This upright wall carries a robot's right wheel drive and supports its deck and column. Datum: floor below the base's middle; x forward, y to the right, z up, in mm.

- Floor plate's top at z 61; M4 screws at x −126, −107, 28, 89, y 100.
- Deck's underside at z 225; M4 screws come down at x −92, −62, −32, y 52.
- Axle at x 60, z 89. The bearing housing seats at y 85 from outside: flange 52 across, spigot 22, two M3 screws 14 below the axle and 14 to each side.
- The gearmotor sits inside. Its four M3 screws pass housing and wall: 7 above the axle, 15.5 to each side; and 20.4 above, 7.75 to each side.
- Wheel load 150 N upward at y 140.
- Battery cage inside y 72, its foot behind x −142; tyre outside y 127.
- Leads cross at z 184, x −90 to −20.
- 20 a year.

The wheel's load acts 55 mm outside the wall and bends it with 150 × 55 = 8,250 N mm. On a strip 100 mm wide, 3 mm sheet bears 55 MPa, well within 5052-H32 aluminium. I cut it by laser, fold it and powder-coat it.

The web's outer face lies at y 85, where the housing seats. Its feet fold outward, clear of the battery cage, and end at y 109, short of the tyre. Between x 40 and 80 there is no foot, because the housing's flange reaches down to z 63 and the feet are 64 high.

The top flange folds inward to y 42. It holds three press nuts under the column's screws, so column, deck and wall are clamped together.

A 22.2 mm hole takes the housing's spigot. The motor's screws have plain holes, since they end in the motor, and the housing's own two have press nuts. A slot of 80 × 30 mm passes the leads.

CAD program (build123d, mm):

```python
"""Right bulkhead. Here y points to the left, against the brief's: the wall is drawn at y 85, then mirrored to its place at y -85."""

from itertools import combinations
from math import cos, radians, sin, tan
from typing import NamedTuple
from build123d import *

SKIN = 1.5
FRAME = 2
PLATE = 3
BEND_RADIUS = {SKIN: 1.5, FRAME: 2, PLATE: 4}
LIP = 15
CORNER = 2
REACH = 3.5
PRESS = 0.01
CLEAR = {2: 2.4, 2.5: 2.9, 3: 3.4, 4: 4.5, 5: 5.5, 6: 6.5, 8: 8.5, 12: 12.3, 16: 16.3, 20: 20.5}
CLINCH = {2.5: (4.2, 6.3, 1.5), 3: (4.2, 6.3, 1.5), 4: (5.4, 7.9, 2)}  # press nuts: shank, body, height
DECK = 227
FLOOR = 58  # underside of the floor plate
WHEEL_X = 60
WHEEL_D = 178
BULKHEAD_Y, BULKHEAD_X, BULKHEAD_HEEL = 85, (-112, WHEEL_X + 38), -138
COLUMN_X = -62
TIE_Y = 52
FOOT_SCREWS = (-30, 0, 30)
AXES = {"X": Vector(1, 0, 0), "Y": Vector(0, 1, 0), "Z": Vector(0, 0, 1)}


class Facet(NamedTuple):
    """A flat of a folded piece: its outer face, out to the sharp corners. The metal lies behind the plane."""
    plane: Plane
    corners: list
    radii: tuple = ()


class Seam(NamedTuple):
    """A row of screws: each spot lies under a head and points out; grip is the sheet between head and press nut."""
    spots: list
    grip: float
    size: float = 3


def way(name):
    return AXES[name[1]] * (1 if name[0] == "+" else -1)


def point(name, at, u, v):
    """The point of a face square to an axis; u and v are the other two axes, in the order x, y, z."""
    return Vector({"X": (at, u, v), "Y": (u, at, v), "Z": (u, v, at)}[name[1]])


def level(name, at):
    return Plane(point(name, at, 0, 0), x_dir=point(name, 0, 1, 0), z_dir=way(name))


def wall(name, at, outline):
    """A flat square to an axis, from corners (u, v) or (u, v, radius)."""
    return Facet(level(name, at), [point(name, at, *c[:2]) for c in outline], tuple(c[2] if len(c) > 2 else 0 for c in outline))


def sides_of(facet):
    """Each edge of a flat, with the direction that leads from it into the flat."""
    edges = list(zip(facet.corners, [*facet.corners[1:], facet.corners[0]]))
    normal = sum((a.cross(b) for a, b in edges), Vector()).normalized()
    return [(a, b, normal.cross(b - a).normalized()) for a, b in edges]


def lip(facet, plane, start, end, width=LIP):
    """A flange that lies in plane, bent from the flat's edge there; it leaves start and end of that edge free (counted up z, then x, then y)."""
    a, b, into = next(s for s in sides_of(facet) if all(abs((p - plane.origin).dot(plane.z_dir)) < 1e-4 for p in s[:2]))
    a, b = sorted((a, b), key=lambda p: (round(p.Z, 2), round(p.X, 2), p.Y))
    along = (b - a).normalized()
    out = plane.z_dir.cross(along)
    out *= width if out.dot(facet.plane.z_dir) * into.dot(plane.z_dir) > 0 else -width
    a, b = a + along * start, b - along * end
    return Facet(plane, [a, b, b + out, a + out], (0, 0, CORNER, CORNER))


def box_outline(u, v, radii=(0, 0, 0, 0)):
    return [(*c, r) for c, r in zip(((u[0], v[0]), (u[1], v[0]), (u[1], v[1]), (u[0], v[1])), radii)]


def spots(name, at, places):
    return [Location(Plane(point(name, at, u, v), x_dir=point(name, 0, 1, 0), z_dir=way(name))) for u, v in places]


def around(place, points, z=0):
    return [place * Pos(x, y, z) for x, y in points]


def circle_of(d, count=4, first=45):
    return [(d / 2 * cos(radians(first + 360 * k / count)), d / 2 * sin(radians(first + 360 * k / count))) for k in range(count)]


def shared_edge(parent, child):
    for a, b, into_child in sides_of(child):
        along = (b - a).normalized()
        for c, d, into_parent in sides_of(parent):
            lo, hi = sorted((p - a).dot(along) for p in (c, d))
            if max((p - a).cross(along).length for p in (c, d)) < 1e-4 and min(hi, (b - a).length) - max(lo, 0) > 3:
                return a, along, ((lo, hi), (0, (b - a).length)), (into_parent, into_child)


def folded(t, *facets):
    """Sheet of thickness t behind the flats. Each is bent from the first earlier one whose edge it shares, with reliefs where a bend ends in the blank."""
    radius, bends, flats = BEND_RADIUS.get(t), [], []
    for k, child in enumerate(facets[1:], 1):
        j, (origin, along, edges, into) = next((j, e) for j in range(k) if (e := shared_edge(facets[j], child)))
        normal = facets[j].plane.z_dir
        angle, skin = normal.get_angle(child.plane.z_dir), radius + t if into[1].dot(normal) < 0 else -radius
        back, span = abs(skin) * tan(radians(angle) / 2), [max(e[0] for e in edges), min(e[1] for e in edges)]
        bends.append(dict(flats=(j, k), origin=origin, along=along, edges=edges, into=into, angle=angle, back=back, span=span,
                          ends=[origin + along * s for s in span], axis=Axis(origin + into[0] * back - normal * skin, normal.cross(child.plane.z_dir))))
    corners = [(p, 1.45 * max(a["back"], b["back"]) + t) for a, b in combinations(bends, 2) for p in a["ends"] for q in b["ends"] if (p - q).length < 2 * t]
    for k, facet in enumerate(facets):
        flat = lambda p: tuple(facet.plane.to_local_coords(p))[:2]
        own = [(b, b["flats"].index(k)) for b in bends if k in b["flats"]]
        with BuildSketch() as sketch:
            outline(facet, flat)
            for b, side in own:
                at = lambda s, depth: flat(b["origin"] + b["along"] * s + b["into"][side] * depth)
                runs_on = [abs(b["edges"][side][e] - b["span"][e]) > 2.5 * t for e in (0, 1)]
                s0, s1 = (b["span"][e] + (2 * e - 1) * (0 if runs_on[e] else 2.5 * t + 2 * b["back"]) for e in (0, 1))
                shape([at(s0, -t), at(s1, -t), at(s1, b["back"]), at(s0, b["back"])], Mode.SUBTRACT)
                for s in [s for s, cut in zip((s0 - t / 2, s1 + t / 2), runs_on) if cut]:
                    SlotCenterPoint(at(s, b["back"] / 2), at(s, b["back"] + t / 2), t, mode=Mode.SUBTRACT)
            for p, relief in corners:
                if abs(facet.plane.to_local_coords(p).Z) < 1e-3 and any((p - q).length < 2 * t for b, _ in own for q in b["ends"]):
                    with Locations(flat(p)):
                        Circle(relief, mode=Mode.SUBTRACT)
        flats.append(facet.plane.location * max(sketch.faces(), key=lambda f: f.area))
        for b, side in own:
            root = b["origin"] + b["into"][side] * b["back"]
            ends = [(Vector(v) - root).dot(b["along"]) for v in flats[-1].vertices() if (Vector(v) - root).cross(b["along"]).length < 1e-4]
            b["span"] = [max(b["span"][0], min(ends)), min(b["span"][1], max(ends))]
    with BuildPart(mode=Mode.PRIVATE) as blank:
        for facet, flat in zip(facets, flats):
            extrude(flat, amount=t, dir=-facet.plane.z_dir)
        for b in bends:
            p, q = (b["origin"] + b["along"] * s + b["into"][0] * b["back"] for s in b["span"])
            deep = facets[b["flats"][0]].plane.z_dir * t
            revolve(Face(Wire.make_polygon([p, q, q - deep, p - deep])), b["axis"], b["angle"])
    add(blank.part)


def shape(points, mode=Mode.ADD):
    turning = sum(a[0] * b[1] - a[1] * b[0] for a, b in zip(points, [*points[1:], points[0]]))
    return Polygon(*(points if turning > 0 else points[::-1]), align=None, mode=mode)


def outline(facet, flat):
    """The flat's outline with its rounded corners."""
    face = Face(Wire.make_polygon([flat(c) for c in facet.corners]))
    for corner, radius in zip(facet.corners, facet.radii):
        if radius:
            face = face.fillet_2d(radius, [face.vertices().sort_by_distance((*flat(corner), 0))[0]])
    add(face if face.normal_at().Z > 0 else -face)


def holes(places, d, depth=REACH):
    with Locations(*places):
        Hole(d / 2, depth)


def screw_holes(*seams):
    for seam in seams:
        holes(seam.spots, CLEAR[seam.size], seam.grip + 0.5)


def nut_holes(*seams):
    for seam in seams:
        holes(seam.spots, CLINCH[seam.size][0], seam.grip + 0.5)


def slots(places, length, width):
    with BuildSketch(*[p * Pos(0, 0, 1) for p in places]) as sketch:
        SlotOverall(length, width)
    extrude(sketch.sketch, amount=-1 - REACH, mode=Mode.SUBTRACT)


class Turning(NamedTuple):
    """Steps (diameter, from z, to z) of the outside and of the bore, and the chamfer of their edges."""
    outside: list
    inside: list = []
    edge: float = 0.3


UP = (0, 0, 1)
ACROSS = (0, 1, 0)
DECK_TOP = level("+Z", DECK)
UNDER_DECK = DECK_TOP.offset(-FRAME)
FLOOR_TOP = FLOOR + PLATE
BULKHEAD_SEAM = Seam(spots("+Z", FLOOR_TOP + PLATE, [(x, BULKHEAD_Y + 15) for x in (-126, -107, WHEEL_X - 32, WHEEL_X + 29)]), 2 * PLATE, 4)
COLUMN_SEAM = Seam(spots("+Z", DECK + FRAME, [(COLUMN_X + x, TIE_Y) for x in FOOT_SCREWS]), 2 * FRAME + PLATE, 4)
AXLE = Location(Plane((WHEEL_X, BULKHEAD_Y, WHEEL_D / 2), x_dir=UP, z_dir=ACROSS))


def bulkhead():
    rear, front = BULKHEAD_X
    sole = FLOOR_TOP + PLATE
    with BuildPart() as plate:
        web = wall("+Y", BULKHEAD_Y, [(BULKHEAD_HEEL, sole), (front, sole), (front, 130, 10), (10, DECK - FRAME), (rear, DECK - FRAME), (rear, 150, 10), (BULKHEAD_HEEL, 90, 10)])
        feet = [wall("+Z", sole, box_outline(x, (BULKHEAD_Y, BULKHEAD_Y + 24), (0, 0, 4, 4))) for x in ((BULKHEAD_HEEL, WHEEL_X - 20), (WHEEL_X + 20, front))]
        folded(PLATE, web, *feet, lip(web, UNDER_DECK, 0, 0, BULKHEAD_Y - TIE_Y + 10))
        screw_holes(BULKHEAD_SEAM)
        nut_holes(COLUMN_SEAM, AXLE_SEAM)
        holes([AXLE], AXLE_HOUSING.outside[0][0] + 0.2)
        holes(around(AXLE, MOTOR_SCREWS), CLEAR[3])
        slots(spots("+Y", BULKHEAD_Y, [(-55, 184)]), 80, 30)  # cable way
    return plate.part


MOTOR_OFFSET = 7  # 37 mm gearhead: six M3, 3 deep, on 31 mm, and its shaft so far off their middle
MOTOR_BOLTS = [(x + MOTOR_OFFSET, y) for x, y in circle_of(31, 6, -90)]
MOTOR_SCREWS, AXLE_SEAM = MOTOR_BOLTS[:4], Seam(around(AXLE, [(-14, -14), (-14, 14)], 4), 4 + PLATE)  # the housing covers the two bolts by the shaft, and has two of its own
AXLE_HOUSING = Turning([(22, -2.5, 0), (52, 0, 4), (24, 4, 50)], [(19.4, -2.5, 19), (19 - PRESS, 19, 24), (16.5, 24, 45), (19 - PRESS, 45, 50)])
part = bulkhead()

with BuildPart() as other:
    add(part)
    mirror(about=Plane.XZ, mode=Mode.REPLACE)

result = other.part
```
